- Closes the rear of a hardness tester's loading sleeve, carries the loading rod and houses the firing button.
- Datum: the sleeve's rear end face. The sleeve is 13 mm outside and tapped M11 x 0.5, 7 mm deep.
- Rod: shoulder 14.2 mm ahead; M4.5 x 0.5 stud reaching back to 6.3 mm ahead.
- Return spring: 8.3 mm inside, 9.9 outside, seated 6 mm ahead; up to 14.5 N.
- Bush: 7.8 mm across with a 5 mm bore; its end is 40.7 mm ahead at rest and must stop the cap after 26.5 mm.
- Button: 6.46 mm across, underside 1 mm behind the datum; it moves 2 mm forward to a stop, and may be knocked sideways.
- Button spring: 5.3 mm outside, seated 6 mm ahead.
- Hand loads: 100 N on the cap, 50 N on the button.
- Make 3,000 a year.

Everything here is round and on one axis, so the cap is turned from 6061 bar, polished and anodised to suit a handled part.

A 7.8 mm nose, 8.2 mm long, is tapped right through for the rod, centres the return spring, and ends exactly 14.2 mm ahead, where it meets the bush after 26.5 mm. The tip of the M11 stud is the spring's seat.

From the rear, a 6.5 mm bore 5 mm deep guides the button with 0.04 mm of play, so the bore takes a sideways knock. Its floor stops the button after 2 mm: 50 N on the 6 mm² ledge is 8 MPa. Below it a 5.6 mm pocket holds the button spring. The head is 4 mm thick, flush with the sleeve at 13 mm, with a 0.5 mm chamfer.

The part in OpenSCAD (millimetres):

```openscad
// End cap. Z runs rearward from the nose's front end; the sleeve's rear end face, the datum, is at z = 14.2.

$fn = 96;

CAP_THREAD = [11, 0.5];
ROD_THREAD = [4.5, 0.5];
RELIEF_W = 1.1;
RELIEF_DEPTH = 0.65;  // the depth counts in pitches
EDGE = 0.3;
BUTTON_TRAVEL = 2;
GUIDE_D = 7.8;
SLEEVE_D = 13;
CAP_HEAD = 4;
CAP_EDGE = 0.5;
BUTTON_BORE = 6.5;
CAP_STUD = 6;
CAP_GUIDE = 8.2;
CAP_POCKET_D = 5.6;
BUTTON_IN = 3;
CAP_L = CAP_GUIDE + CAP_STUD + CAP_HEAD;

function relief_d(thread) = thread[0] - 2 * RELIEF_DEPTH * thread[1];

module cap() {
    shoulder = CAP_L - CAP_HEAD;
    button_floor = CAP_L - BUTTON_IN - BUTTON_TRAVEL;

    rotate_extrude()
        polygon([
            // guide
            [ROD_THREAD[0] / 2, 0],
            [GUIDE_D / 2 - EDGE, 0],
            [GUIDE_D / 2, EDGE],
            [GUIDE_D / 2, CAP_GUIDE],
            // stud: an outside thread with a relief at its shoulder and a chamfer at its tip
            [CAP_THREAD[0] / 2 - EDGE, CAP_GUIDE],
            [CAP_THREAD[0] / 2, CAP_GUIDE + EDGE],
            [CAP_THREAD[0] / 2, shoulder - RELIEF_W],
            [relief_d(CAP_THREAD) / 2, shoulder - RELIEF_W],
            [relief_d(CAP_THREAD) / 2, shoulder],
            // head
            [SLEEVE_D / 2, shoulder],
            [SLEEVE_D / 2, CAP_L - CAP_EDGE],
            [SLEEVE_D / 2 - CAP_EDGE, CAP_L],
            // button bore, pocket and rod thread
            [BUTTON_BORE / 2, CAP_L],
            [BUTTON_BORE / 2, button_floor],
            [CAP_POCKET_D / 2, button_floor],
            [CAP_POCKET_D / 2, CAP_GUIDE],
            [ROD_THREAD[0] / 2, CAP_GUIDE]
        ]);
}

cap();
```
